All earth conductors of an outdoor 1,000 A transfer switch meet at one terminal on its steel back panel: twelve of them, one for each of the four cable sets of three feeders, up to 2/0 AWG or 10.6 mm over the strands. It is held by two M8 bolts, 272 mm apart on a level line, on a bare patch of the panel, which is its path to the cabinet. The conductors run upright along the panel, an electrician must be able to fasten or free each one alone from the front, a fault may send 65 kA through the terminal for 0.05 s, and 300 are needed a year.

Twelve conductors must each have a clamp that opens from the front. A sawn aluminium bar, 300 x 20 x 30 mm, does this with drilling and tapping, and tin keeps its contact faces from oxidising.

The ways run across the bar at 20 mm pitch. A 13 mm bore takes the 10.6 mm conductor with room for stray strands and leaves 7 mm of metal to the next. An M12 screw comes down on each conductor from the front. The bore's axis lies only 11 mm above the panel, which leaves the screw 30 - 17.5 = 12.5 mm of thread.

Through a way, the bar keeps 600 - 260 - 150 = 190 mm². A fault heats that section by (65,000 / 190)² x 0.00004 x 0.05 / 0.00243 = 96 K, if all of it passes there. The 9 mm bolt holes stand outside the ways, 14 mm from the ends, so both bolts stay free.

CAD program (OpenSCAD, mm):

```openscad
// Earth bar. Its back lies on the panel at z = 0; z points to the front, x runs level and y up.

$fn = 96;

eps = 0.01;

CLEAR_8 = 9;
EARTH_L = 300;
EARTH_W = 20;
EARTH_H = 30;
EARTH_WAYS = 12;
EARTH_PITCH = 20;
EARTH_BORE = 13;
EARTH_BOLTS = 272;
EARTH_BORE_UP = 11;
EARTH_THREAD = 12;

// One way: a cross bore for the cable and a hole for its screw from the front
module way() {
    translate([0, 0, EARTH_BORE_UP]) {
        rotate([90, 0, 0])
            cylinder(d = EARTH_BORE, h = EARTH_W + 2 * eps, center = true);
        cylinder(d = EARTH_THREAD, h = EARTH_H);
    }
}

module bar() {
    difference() {
        translate([-EARTH_L / 2, -EARTH_W / 2, 0])
            cube([EARTH_L, EARTH_W, EARTH_H]);

        for (i = [0 : EARTH_WAYS - 1])
            translate([(i - (EARTH_WAYS - 1) / 2) * EARTH_PITCH, 0, 0])
                way();

        for (x = [-EARTH_BOLTS / 2, EARTH_BOLTS / 2])
            translate([x, 0, -eps])
                cylinder(d = CLEAR_8, h = EARTH_H + 2 * eps);
    }
}

bar();
```
